Two hundred times a year we need the covering half of a slot die coating head, which forms one face and one lip of a 100 mm wide ink slot. It closes on a 0.2 mm shim lying on a lower half of 120 x 36 mm, which ends in a 0.2 mm lip and a 45° bevel; the two lips must come level within 0.03 mm after each cleaning. Measured from mid-length and back from the lips, two 4 mm m6 dowels at (±54, 30) stand 3.8 mm above the shim. Four M4 screws come up through the shim at (±56, 23.5) and (±30, 31.5), reach 8 mm beyond it and pull with 1.5 kN each. Ink at up to 2 bar presses on an area 100 mm wide and 21 mm deep from the lips. The part meets alcohols, ketones, mild acids and an ultrasonic bath, and may be up to 17 mm thick.

The lip has to match its partner, so the outline repeats it: 120 x 36 mm, a 0.2 mm land and a 45° bevel. The land avoids a feather edge that would nick. I mill the part, 12 mm thick, from flat bar of 316L for its resistance to the inks, then grind it and lap the joint face 0.003 mm hollow from lip to back. The screws' pull centres 27.5 mm behind the lips, so a flat face would bear mainly on the shim's back and could let ink at 2 bar seep out beside the slot's ends. With the hollow, the screws press the face on the shim at both ends of the lip and along the back: up to 6 kN x 8.5 / 36 = 1.4 kN of their pull lands on the lip's ends, where the ink lifts with 0.3 kN. The program draws the face flat and leaves the hollow to the lapping. The edges at the joint and lip stay sharp.

The screws get 8 mm of M4 thread, two diameters. Beyond that each hole opens to a plain 4.2 mm with a chamfered mouth, so chips and rinse water pass right through.

Alignment comes from the dowels alone. One enters a round 4.02 mm hole, the other a slot of the same width and 1 mm longer. The slot holds the lip's position front to back, but lets the spacing vary so that the pair can't bind. Both are 5 mm deep for the 3.8 mm that enters, over deeper pilot holes, and chamfered 0.3 mm to lead the dowels in.

The part in OpenSCAD (millimetres):

```openscad
// Upper half. Its joint face, at z = 0, is lapped 0.003 mm hollow from lip to back; it is drawn flat.

$fn = 96;

LENGTH = 120;
DEPTH = 36;
THICK = 12;
BEVEL_ANGLE = 45;
LIP_LAND = 0.2;
EDGE_BREAK = 0.2;
DRILL_POINT = 140;
DOWEL_X = 54;
DOWEL_Y = 30;
DOWEL_PLACES = [[-DOWEL_X, DOWEL_Y], [DOWEL_X, DOWEL_Y]];
SLIP_D = 4.02;
SLIP_DEPTH = 5;
PILOT_D = 3.8;  // drilled before reaming
PILOT_DEPTH = 6;
DOWEL_FLOAT = 1;  // the second dowel has slots, so that the two can't bind
LEG_SCREW_X = 56;
LEG_SCREW_Y = 23.5;
BACK_SCREW_X = 30;
BACK_SCREW_Y = 31.5;
SCREW_PLACES = [[-LEG_SCREW_X, LEG_SCREW_Y], [-BACK_SCREW_X, BACK_SCREW_Y],
                [BACK_SCREW_X, BACK_SCREW_Y], [LEG_SCREW_X, LEG_SCREW_Y]];
RELIEF_D = 4.2;  // plain, chamfered end of each tapped hole
RELIEF_MOUTH = 5.2;
RELIEF_DEPTH = 4;
SCREW_D = 4;
HOLE_CHAMFER = 0.3;
eps = 0.01;

// Length of a drill's point.
function point_length(d) = d / 2 / tan(DRILL_POINT / 2);

// The room that a drill leaves under z = 0, at its full diameter down to depth.
module drilled(d, depth) {
    rotate_extrude()
        polygon([[0, eps], [0, -depth - point_length(d)], [d / 2, -depth], [d / 2, eps]]);
}

// A chamfered seat for a dowel, round or, with some float, a slot along x.
module dowel_seat(d, float = 0) {
    hull()
        for (x = [-float / 2, float / 2])
            translate([x, 0, -eps])
                cylinder(d = d, h = SLIP_DEPTH + eps);
    hull()
        for (x = [-float / 2, float / 2])
            translate([x, 0, -eps])
                cylinder(r1 = d / 2 + HOLE_CHAMFER + eps, r2 = d / 2 - eps,
                         h = HOLE_CHAMFER + 2 * eps);
}

// An M4 thread, entered from the joint face, with its relieved, chamfered end in the outer face.
module screw_hole() {
    relief_z = THICK - RELIEF_DEPTH;
    relief_chamfer = (RELIEF_MOUTH - RELIEF_D) / 2;
    rotate_extrude()
        polygon([
            [0, -eps],
            [SCREW_D / 2 + HOLE_CHAMFER + eps, -eps],
            [SCREW_D / 2, HOLE_CHAMFER],
            [SCREW_D / 2, relief_z - point_length(RELIEF_D - SCREW_D)],
            [RELIEF_D / 2, relief_z],
            [RELIEF_D / 2, THICK - relief_chamfer],
            [RELIEF_MOUTH / 2 + eps, THICK + eps],
            [0, THICK + eps]
        ]);
}

// The outside of a half. The edges of the joint face and the lip stay sharp.
module bevelled_bar() {
    intersection() {
        // Side view: lip, bevel and back edge
        rotate([90, 0, 90])
            linear_extrude(LENGTH + 2 * eps, center = true)
                polygon([
                    [0, 0],
                    [DEPTH, 0],
                    [DEPTH, THICK - EDGE_BREAK],
                    [DEPTH - EDGE_BREAK, THICK],
                    [(THICK - LIP_LAND) / tan(BEVEL_ANGLE), THICK],
                    [0, LIP_LAND]
                ]);
        // Front view: broken edges at both ends
        translate([0, DEPTH + eps, 0])
            rotate([90, 0, 0])
                linear_extrude(DEPTH + 2 * eps)
                    polygon([
                        [-LENGTH / 2, -eps],
                        [LENGTH / 2, -eps],
                        [LENGTH / 2, THICK - EDGE_BREAK],
                        [LENGTH / 2 - EDGE_BREAK, THICK],
                        [-LENGTH / 2 + EDGE_BREAK, THICK],
                        [-LENGTH / 2, THICK - EDGE_BREAK]
                    ]);
    }
}

difference() {
    bevelled_bar();
    for (p = SCREW_PLACES)
        translate(p) screw_hole();
    // A blind hole and a blind slot for the dowels
    for (p = DOWEL_PLACES)
        translate(p) mirror([0, 0, 1]) drilled(PILOT_D, PILOT_DEPTH);
    translate(DOWEL_PLACES[0]) dowel_seat(SLIP_D);
    translate(DOWEL_PLACES[1]) dowel_seat(SLIP_D, DOWEL_FLOAT);
}
```
